Design the inboard half of a gearbox that is also the swing arm of a robot vacuum's wheel. One design must serve left and right.

Origin: pivot axis at the motor's mounting face; x toward the axle, z toward the lid; mm.

- Motor, at z below 0: can 24.4, boss 6.4 x 1.5 high, two M2.5 threads at y ±8.5.
- Pivot: the arm turns in a 28.7 bore in the robot's body, z −6 to 0.
- Axle: 5 diameter at x 55.95, in a bronze bush 9 x 8 long, z −9 to −1. The wheel's hub has a 16 bore round it up to z −2; the tyre ends at z −1.5.
- Gear pins: 2 diameter, feet at z 0.6, x 12.25, 25.25 and 40.55. Gears reach 11.8 from their axes and run from z 1.75; the first two have gate marks on that face, 2.2 from the axis.
- Lid: meets it at z 8.5.
- Upper stop: 16 above the axle.

Worst load: 41 N at the wheel, 52 N at the bush. Dust and hair. 120,000 a year.

The arm carries a load and holds gear centres, so I mould it in PC-ABS, which is tougher than plain ABS and shrinks little.

The outline is the taut line round two circles, 15.4 mm in radius at the pivot and 16 at the axle, where it meets the stop. It is symmetrical about the line of axes, so turned over it fits the other side. Walls and floor are 1.6 mm.

A sleeve round the motor, 28.4 outside and 24.6 inside, is the pivot itself; no separate bearing is needed for a slow 26.5 degree swing. A 13 mm boss holds the bush and stands inside the hub's bore, which leaves hair only a narrow ring.

The pins sit in blind holes, 1.1 mm deep, so no dirt enters there. Ring grooves 0.5 mm deep round two of them clear the gears' gate marks. Five bosses take the lid's screws, one beyond the motor's shaft, away from the axle, and two pairs along the sides.

The part in FreeCAD (millimetres):

```python
"""Arm case."""

import math
import FreeCAD as App
import Part
from FreeCAD import Vector

THIN = 1.6
DRAFT, DEEP_DRAFT, GATE_ROOM = 1, 0.6, 0.5  # GATE_ROOM: left free for a gate's vestige
SMALL_PILOT = 1.75
SMALL_BOSS = 4.6
WHEEL_STAGES = [(0.5, 13, 36), (0.5, 14, 38), (0.6, 13, 38), (0.7, 12, 32)]  # 58.6 to 1
PIN_D = 2
PIN_L = 14
PIN_FOOT = 0.6
GEAR_HUB, GEAR_GATE = 5.6, 2.2  # a gear's hub at its gated end, and the gate's place on it
WHEEL_MOTOR = (24.4, 30.8, 2, 8, 6.4, 1.5, 8.5, 2.5)
ARM_R = 15.4
ARM_END_R = 16
ARM_SPLIT = 8.5
SLEEVE_R = 14.2
ARM_SCREWS = [(-11.4, 0), (18.7, -12.1), (18.7, 12.1), (48.3, -12.6), (48.3, 12.6)]
AXLE_D = 5
BUSH_D = 9


def sin(angle):
    return math.sin(math.radians(angle))


def cos(angle):
    return math.cos(math.radians(angle))


def tan(angle):
    return math.tan(math.radians(angle))


def polar(radius, angle, centre=(0, 0)):
    return (centre[0] + radius * cos(angle), centre[1] + radius * sin(angle))


def axes_of(stages):
    """Gear axes from the output at the origin back to the motor."""
    points = [(0, 0)]
    for module, small, large in stages[::-1]:
        points.append((points[-1][0] + module * (small + large) / 2, 0))
    return points


ARM = axes_of(WHEEL_STAGES)[-1][0]  # pivot to axle
ARM_AXES = [(ARM - x, 0) for x, _ in axes_of(WHEEL_STAGES)]


def hull(circles, z, grow=0):
    """The taut outline round (centre, radius) circles that are listed anticlockwise."""
    circles = [(c, r + grow) for c, r in circles]
    pairs = list(zip(circles, circles[1:] + circles[:1]))
    normals = [math.degrees(math.atan2(b[1] - a[1], b[0] - a[0]) - math.acos((r - q) / math.dist(a, b))) for (a, r), (b, q) in pairs]
    edges = []
    for ((a, r), (b, q)), normal, following in zip(pairs, normals, normals[1:] + normals[:1]):
        edges.append(Part.makeLine(Vector(*polar(r, normal, a), z), Vector(*polar(q, normal, b), z)))
        edges.append(Part.makeCircle(q, Vector(*b, z), Vector(0, 0, 1), normal, normal + (following - normal) % 360))
    return Part.Wire(edges)


def discs(places, diameter, z0, z1, taper=DRAFT):
    """Round solids with this diameter at height z0; they narrow on the way to z1 by the draft."""
    height, way = abs(z1 - z0), Vector(0, 0, z1 - z0)
    r0 = diameter / 2
    r1 = r0 - height * tan(taper)
    if taper:
        return [Part.makeCone(r0, r1, height, Vector(x, y, z0), way) for x, y in places]
    return [Part.makeCylinder(r0, height, Vector(x, y, z0), way) for x, y in places]


def rings(places, outer, inner, z0, z1, taper=DRAFT):
    """Rings whose walls get thinner from both sides on the way to z1."""
    return [a.cut(b) for a, b in zip(discs(places, outer, z0, z1, taper), discs(places, inner, z0, z1, -taper))]


def holes(places, diameter, z0, z1):
    """Cored holes."""
    return discs(places, diameter, z0, z1, 0)


def pilots(places, diameter, mouth, floor):
    """Deep holes for thread-forming screws: drafted, with this diameter half-way down."""
    return discs(places, diameter + abs(floor - mouth) * tan(DEEP_DRAFT), mouth, floor, DEEP_DRAFT)


def seat(diameter, mouth, floor, at=(0, 0)):
    """A seat for a bush: a drafted lead-in, then a land that grips."""
    land = floor + math.copysign(3, mouth - floor)
    return discs([at], diameter - 0.06, mouth, floor, 0) + discs([at], diameter - 0.04, land, mouth, -DRAFT)


def pin_seats(places):
    """Blind holes for both ends of the gear pins, 0.2 longer than they are."""
    return holes(places, PIN_D + 0.02, PIN_FOOT - 0.1, PIN_FOOT + PIN_L + 0.1)


def gate_grooves(places, face, into):
    """The gears bear on a land round each pin."""
    return rings(places, GEAR_HUB + 0.5, 2 * GEAR_GATE - 1.2, face, face + into * GATE_ROOM, 2 * DRAFT)


def motor_seat(motor, at):
    """Holes for a motor's boss and its two face screws."""
    boss = holes([at], motor[4] + 0.1, -0.5, THIN + 0.5)
    screws = holes([(at[0], at[1] + s * motor[6]) for s in (-1, 1)], motor[7] + 0.3, -0.5, THIN + 0.5)
    return boss + screws


def arm_outline(z, grow=0):
    return hull([((0, 0), ARM_R), ((ARM, 0), ARM_END_R)], z, grow)


def arm_prism(z0, z1, grow=0):
    """The arm's outline at height z0, drafted to z1."""
    narrowed = grow - abs(z1 - z0) * tan(DRAFT)
    return Part.makeLoft([arm_outline(z0, grow), arm_outline(z1, narrowed)], True, True)


case = arm_prism(ARM_SPLIT, 0)
case = case.cut(arm_prism(ARM_SPLIT, THIN, -THIN))
case = case.fuse(discs(ARM_SCREWS, SMALL_BOSS + 0.6, THIN, ARM_SPLIT)).removeSplitter()
case = case.fuse(rings([(0, 0)], 2 * SLEEVE_R, WHEEL_MOTOR[0] + 0.2, 0, -6, DEEP_DRAFT))  # the pivot: a sleeve round the motor
case = case.fuse(discs([(ARM, 0)], BUSH_D + 4, 0, -9)).removeSplitter()
for tool in seat(BUSH_D, -9, -1, (ARM, 0)):
    case = case.cut(tool)
case = case.cut(holes([(ARM, 0)], AXLE_D + 0.6, -2, THIN + 1))
case = case.cut(motor_seat(WHEEL_MOTOR, (0, 0)))
case = case.cut(pin_seats(ARM_AXES[1:4]))
case = case.cut(gate_grooves(ARM_AXES[2:4], THIN, -1))
case = case.cut(pilots(ARM_SCREWS, SMALL_PILOT, ARM_SPLIT, 1.2))

result = case.removeSplitter()
Part.show(result)
```
